Design the neck ring of a pool cleaner's two-part body. A cartridge goes in through it and a hand nut holds the cartridge there. Zero is the outer face of the body's neck, on the cartridge's axis, positive outward.

- The body has a 55.2 mm hole in a 2.5 mm wall, split along the axis.
- In the split plane the body offers two pairs of facing bosses, 7 and 10.6 mm across, with 2 mm between them and a 3.5 mm screw through each pair. They are 28.3 mm inside at 37 mm from the axis, and 20.3 mm inside at 39 mm on the other side.
- The cartridge is 46 mm across and must pass.
- Nut thread: trapezoidal, right-hand, pitch 4 mm, crest 49.6 mm, root 46.6 mm, 1.5 turns from +0.4 mm. The nut's flange, 52 mm across, seats at +9.2 mm.
- The nut pulls outward with 60 N.
- Sun and chlorinated water. Low tooling cost matters at 20,000 a year.

An inside thread usually means an unscrewing core. This one has a single turn less 15°, so two plain cores that meet along its crest can form it. Each leaves along the axis on a slide, and the injection mould needs no unscrewing drive. The nut needs no more: the thread overlaps by 1.3 mm, and 60 N over about 190 mm² is 0.3 MPa.

The crest is 47 mm across, which leaves the cartridge 0.5 mm a side.

A flange 60 mm across sits outside the neck and stops the collar from going in. It does nothing against an outward pull, so two ears in the split plane reach the body's bosses and carry about 30 N each. They are 4 mm thick, with cups on both sides that leave a 2 mm floor to be clamped. The ears lie in the mould's parting face, so they need no slides beyond the cores' two. ASA stands the sun.

CAD program (CadQuery, mm):

```python
"""Collar. Z = 0 is the ring's inner end, 13.3 mm inside the neck's outer face, and Z points outward; the ears reach in to Z = -22.5.

s runs along the axis, with the neck's outer face at 276.3; v runs across it in the split plane, and w out of that plane.
"""

import math
import cadquery as cq

LEAD = 0.6
FACE_DRAFT = 4  # on the faces of flanges that leave a split mould sideways
NECK_S = 276.3
EARS = [(248, 37), (256, -39)]
BOSS_D = 7
WELL_BOSS_D = 10.6
CLEARANCE_D = 3.8
LUG_T, LUG_R, EAR_T = 4.4, 7.5, 4
CUP_FLOOR, CUP_PLAY, CUP_FLARE = 2, 0.05, 10
POCKET_PLAY = 0.2
THREAD_PITCH, FLANK_ANGLE, BACKLASH, CREST_CROWN = 4, 30, 0.5, 0.06
HAND_BOLT = (46.6, 49.6)
HAND_NUT = (50.1, 47)
HAND_THREAD_S = 276.7
COLLAR_THREAD_GAP = 15  # the collar has one turn less this angle, which two plain cores form
COLLAR_D, COLLAR_TOP_D, COLLAR_TO = 60, 55, 285.5
COLLAR_FROM, COLLAR_NECK_D, EAR_ROOT_TO = 263, 55, 272.5
NUT_RIBS = 8
NUT_TURN = 180 / NUT_RIBS


def slope(degrees):
    return math.tan(math.radians(degrees))


def coned(s, start, *diameters):
    """Corners on a flange's face that rises outward from the height s at the diameter start."""
    return [(d, s + (d - start) / 2 * slope(FACE_DRAFT)) for d in diameters]


def half_section(*corners, datum=0):
    """The outline to revolve about Z, from (diameter, height) corners; the height datum becomes z = 0."""
    return cq.Workplane("XZ").polyline([(d / 2, z - datum) for d, z in corners]).close()


def post(s, v, d, start, end, draft):
    """A round boss or hole along w, d across at its start."""
    return cq.Workplane("XY", origin=(s, v, start)).circle(d / 2).extrude(end - start, taper=-draft)


def cups(s, v):
    """What is sunk into an ear: the 7 mm boss's cup, the 10.6 mm boss's cup and the screw's hole."""
    near, far = (post(s, v, d + CUP_PLAY, CUP_FLOOR / 2, LUG_T, CUP_FLARE) for d in (BOSS_D, WELL_BOSS_D))
    return [near, far.rotate((s, v, 0), (s + 1, v, 0), 180), post(s, v, CLEARANCE_D, -CUP_FLOOR / 2, CUP_FLOOR / 2, 0)]


def thread(form, mate, start, turns):
    """A right-hand thread that rises from the height start on +X. form and mate: the root and crest diameters of this and the other thread."""
    (root, crest), middle = form, (form[1] + mate[1]) / 2
    way = math.copysign(1, crest - root)
    flanks = [(d, (THREAD_PITCH - BACKLASH) / 4 + way * (middle - d) / 2 * slope(FLANK_ANGLE)) for d in (root - way * LEAD, crest - way * 2 * CREST_CROWN)]
    section = half_section(*((d, start - half) for d, half in flanks), (crest, start), *((d, start + half) for d, half in flanks[::-1]))
    count = math.ceil(2 * turns)
    rise = THREAD_PITCH * turns / count
    helix = cq.Wire.makeHelix(THREAD_PITCH, rise, root / 2, cq.Vector(0, 0, start))
    length = section.sweep(helix, isFrenet=True).val()
    return cq.Workplane("XY").newObject(
        [length.moved(cq.Location(cq.Vector(0, 0, k * rise), cq.Vector(0, 0, 1), k * 360 * rise / THREAD_PITCH)) for k in range(count)]
    )


TIGHT = (THREAD_PITCH - BACKLASH) / 2 + 0.02  # how far an inside thread lies above the outside one that it draws down
IN_COLLAR = cq.Location(cq.Plane(origin=(0, 0, -COLLAR_FROM), xDir=(0, 0, 1), normal=(0, -1, 0)))
COLLAR_THREAD_TURN = NUT_TURN + COLLAR_THREAD_GAP / 2
COLLAR_THREAD_Z = HAND_THREAD_S + TIGHT + THREAD_PITCH * COLLAR_THREAD_GAP / 720 - COLLAR_FROM


def collar_ear(s, v):
    """A web in the seam's plane from the collar's neck to one of the shell's screws."""
    root = math.copysign(COLLAR_NECK_D / 2 - 1, v)
    outline = (
        cq.Sketch()
        .arc((s, v), LUG_R, 0.0, 360.0)
        .segment((COLLAR_FROM, root), (EAR_ROOT_TO, root))
        .hull()
    )
    ear = cq.Workplane("XY").workplane(offset=-EAR_T / 2).placeSketch(outline).extrude(EAR_T)
    for cup in cups(s, v):
        ear = ear.cut(cup)
    return cq.Workplane(obj=ear.val().moved(IN_COLLAR))


def collar_bore():
    root = HAND_NUT[0]
    return [(root + 0.2 + LEAD, COLLAR_TO), (root + 0.2, COLLAR_TO - LEAD), (root, COLLAR_FROM + COLLAR_THREAD_Z + THREAD_PITCH / 2),
            (root + 0.4, COLLAR_FROM)]


shoulder = NECK_S + POCKET_PLAY / 2
collar = half_section(
    *coned(COLLAR_FROM, collar_bore()[-1][0], COLLAR_NECK_D),
    *coned(shoulder, COLLAR_NECK_D, COLLAR_NECK_D, COLLAR_D),
    (COLLAR_D, shoulder + 1.5),
    (COLLAR_TOP_D + 1, COLLAR_TO - 1),
    (COLLAR_TOP_D - LEAD, COLLAR_TO),
    *collar_bore(),
    datum=COLLAR_FROM,
).revolve(360, (0, 0, 0), (0, 1, 0))
collar = collar.union(
    thread(HAND_NUT, HAND_BOLT, COLLAR_THREAD_Z, 1 - COLLAR_THREAD_GAP / 360).rotate((0, 0, 0), (0, 0, 1), COLLAR_THREAD_TURN)
)
for place in EARS:
    collar = collar.union(collar_ear(*place))

result = collar
```
